A spray controller's plastic box sits where wash water and crop chemicals can reach it. The joint under its clear lid needs a seal.

From the centre of the box:
- The rim is 170 by 130 outside, with 6 mm corner radii and a wall 3 thick.
- In each corner, at (±78, ±58), a round post 13 across comes up level with the rim. A stop 6.5 across stands 2 mm higher on each post, and the lid's screw goes down through it.
- The lid is flat and comes to rest on the four stops.
- The lid comes off for service and goes back on, so the seal must stay in place on the box.
- Water must not get in past the screws either.
- 12 a year.

The stops fix the closed gap at 2 mm. I use closed-cell EPDM foam 3 mm thick, so the lid squeezes it by a third, and the screws can't crush it further. Closed cells don't soak up water.

The ring follows the rim's outline, 170 by 130 with 6 mm corners. It is 4 mm wide, 1 mm more than the wall, so it still covers the whole rim where it sits up to 1 mm too far out.

In each corner the strip widens to a 13 mm disc with a 6.5 mm hole, which matches the post and its stop. The foam therefore runs right round every screw, and the four stops locate the gasket while its adhesive takes hold.

It is one flat shape, so a laser cuts it from sheet without a die.

CAD program (build123d, mm):

```python
"""Box gasket."""

from build123d import *

SIDES = (1, -1)
CORNERS = [(side, end) for side in SIDES for end in SIDES]
CUT = Mode.SUBTRACT
ON_BASE = (Align.CENTER, Align.CENTER, Align.MIN)


def grid(x, y, z=0):
    return [Pos(i * x, j * y, z) for i, j in CORNERS]


BOX = (170, 130, 44)
BOX_WALL = 3
BOX_POSTS = (BOX[0] / 2 - 7, BOX[1] / 2 - 7)
GASKET_T = 3


def box_section(w, h, wall, radius, plane=Plane.XY):
    with BuildSketch(plane) as section:
        RectangleRounded(w, h, radius)
        RectangleRounded(w - 2 * wall, h - 2 * wall, radius - wall, mode=CUT)
    return section.sketch


def holes(places, d, reach=15):
    """Holes along each place's z, reaching so far to both sides of it."""
    with Locations(*places):
        Cylinder(d / 2, 2 * reach, mode=CUT)


def bosses(places, d, height, mode=Mode.ADD):
    with Locations(*places):
        Cylinder(d / 2, height, align=ON_BASE, mode=mode)


w, h, _ = BOX
with BuildPart() as gasket:  # closed-cell EPDM, drawn unsqueezed; it runs round each screw
    extrude(box_section(w, h, BOX_WALL + 1, 6), GASKET_T)
    bosses(grid(*BOX_POSTS), 13, GASKET_T)
    holes(grid(*BOX_POSTS), 6.5)

result = gasket.part
```
